Front skin of a centrifuge's control panel, pressed by gloved fingers and wiped daily with detergent or 70% ethanol. No liquid may get in round the keys.

Origin on the panel's face, x right, y up, in mm.
- It covers a flat plastic panel with the outline (0, -28.5), (±20, -26.5), (±37.5, -19), (±48, -4), (±53, 17), (±54.5, 43.5): a smooth curve through these points, closed by a straight top edge, with the two top corners rounded 5. The panel lies 0.28 below the surrounding housing.
- Four switches at (-29.5, 0), (-12, 0), (5.5, 0) and (0, -18.5), the last for start. Their stems, 3.5 across, stand 0.28 above the panel's face through 15.5 holes. Each needs 2.5 N and 0.25 travel; a press should stay within about 4 N.
- Display: 59 x 21 visible at (-11, 28), behind a clear lens of 63 x 25.
- Knob: 20 across at (29.5, 0.5), on a 7 mm bush.
- 4,000 a year.

Separate keys would leave gaps for liquid, so the keys are raised shapes in one closed film. PET stands ethanol and repeated flexing. At 0.28 thick the film lies flush with the housing.

The switches' stems stand 0.28 above the panel. A flat film would rest on them and bulge, so each key is embossed 0.4 high. That leaves 0.12 between stem and film: the switch is not loaded at rest, and a press soon finds it. The edges slope at 45 degrees, which draws the film gently and leaves no sharp corner for dirt.

Each key is a disc with a rounded tongue to its right. The three in the row have 11.5 discs; start has 12 and a wider tongue.

The display's opening is 59 x 21, so the lens behind laps it by 2 all round for adhesive. The knob's hole is 9 and hidden by the knob. The warm film is formed over the key shapes first and routed to outline afterwards.

CAD program (CadQuery, mm):

```python
"""Overlay. One closed film: each key is embossed in it, and gives under a finger onto its switch."""

import cadquery as cq

SHIELD = [(0, -28.5), (20, -26.5), (37.5, -19), (48, -4), (53, 17), (54.5, 43.5)]
FILM = 0.28
LCD_AT = (-11, 28)
LCD_VIEW = (59, 21)
KEYS, START_AT, KNOB_AT = [(-29.5 + 17.5 * k, 0) for k in range(3)], (0, -18.5), (29.5, 0.5)
KEY, START_KEY = (11.5, 15, 8, 2), (12, 15, 9, 4)  # round part; length, width and shift of the tongue
EMBOSS_H = 0.4
EMBOSS_TAPER = 45
KEY_PLACES = [*((at, KEY) for at in KEYS), (START_AT, START_KEY)]
KNOB_HOLE = 9


def shield():
    """The film in the overlay's outline."""
    side = [(-x, y) for x, y in SHIELD[:0:-1]] + SHIELD
    return cq.Workplane("XY").spline(side).close().extrude(FILM).edges("|Z").fillet(5)


def key_domes(z):
    """The round part and the tongue of each key."""
    domes = cq.Workplane("XY", origin=(0, 0, z))
    for (x, y), (d, length, width, shift) in KEY_PLACES:
        domes = (
            domes.moveTo(x, y)
            .circle(d / 2)
            .extrude(EMBOSS_H, taper=EMBOSS_TAPER)
            .moveTo(x + shift, y)
            .slot2D(length, width)
            .extrude(EMBOSS_H, taper=EMBOSS_TAPER)
        )
    return domes


def overlay_blank():
    knob_hole = cq.Workplane("XY").moveTo(*KNOB_AT).circle(KNOB_HOLE / 2).extrude(FILM)
    lcd_window = cq.Workplane("XY").moveTo(*LCD_AT).rect(*LCD_VIEW).extrude(FILM).edges("|Z").fillet(1)
    return shield().cut(knob_hole).cut(lcd_window)


result = overlay_blank().union(key_domes(FILM)).cut(key_domes(0))
```
